This axle turns one wheel of a 135 g toy rover and lets the other run free on it. Zero is the rover's middle, plus is left.

It lies in open plastic notches, 1.95 mm wide, at −36.9 to −35.3, 14.2 to 15.8 and 35.3 to 36.9 mm. The driven wheel fills −35.1 to −25.8 and has a 1.97 mm bore. The gear starts at 2.9 mm; its bore is 1.97 mm up to 8.5 and about 2.3 from there to 14.15. The free wheel has a 2 mm bore and fills 29.7 to 35.1.

Gear and driven wheel must end up in these places without a gauge. Between them the axle carries 40 mN·m when the wheel jams. It turns at 52 rpm, greased, indoors. We need 100,000 a year.

Wheel and gear both have to be pressed on, yet neither should scrape over the other's seat. So each goes on from its own end, and the axle is thickest in between: 2.4 mm from −25.8 to 2.9. Both stop against a shoulder of that body. Their seats are 2 mm, with knurls rolled on to carry the torque, and the ends step down again to 1.8 mm. A 1.97 mm bore slides freely over those ends, which also run in the notches and carry the free wheel with 0.2 mm of play.

The torque passes through the 2 mm seats: 16 × 40/(π × 2³) = 25 MPa, little for steel.

The axle is 75 mm long, so it stands 0.6 mm past each outer notch. At this volume I head it from C10C wire and plate it with nickel. Short cones join the steps, and the ends are chamfered.

CAD program (CadQuery, mm):

```python
"""Drive axle. The drive wheel and the gear each go on from their own end, over a thin journal and onto a knurl, up to the body's shoulder."""

import cadquery as cq

BODY_D, SHAFT_D, JOURNAL_D, STEP_L = 2.4, 2, 1.8, 0.35  # the axle steps down from its body to its knurled seats, drawn plain here, and again to its ends
WHEEL_X = 35.1
HUB_PROUD = 0.4
DRIVE_TYRE_W = 8.5
DRIVE_WHEEL_L = DRIVE_TYRE_W + 2 * HUB_PROUD
SEAT_T = 1.6
END_PLAY = 0.2
AXLE_END = WHEEL_X + END_PLAY + SEAT_T + 0.6
MITRE_NOSE = 2.9
AXLE_GEAR_SEAT = MITRE_NOSE + 5.6


def stepped(*lengths):
    """The section of a shaft from (diameter, start, end) of each length; cones join them, and both ends are chamfered."""
    side = [(d / 2, z) for d, start, end in lengths for z in (start, end)]
    (first_r, first), (last_r, last) = side[0], side[-1]
    return [(0, first), (first_r - 0.2, first), (first_r, first + STEP_L), *side[1:-1], (last_r, last - STEP_L), (last_r - 0.2, last), (0, last)]


DRIVE_HUB = DRIVE_WHEEL_L - WHEEL_X
AXLE_PROFILE = stepped((JOURNAL_D, -AXLE_END, 0.3 - WHEEL_X), (SHAFT_D, 0.5 - WHEEL_X, DRIVE_HUB - STEP_L), (BODY_D, DRIVE_HUB, MITRE_NOSE), (SHAFT_D, MITRE_NOSE + STEP_L, AXLE_GEAR_SEAT), (JOURNAL_D, AXLE_GEAR_SEAT + 0.2, AXLE_END))

result = cq.Workplane("XZ").polyline(AXLE_PROFILE).close().revolve(360, (0, 0, 0), (0, 1, 0))
```
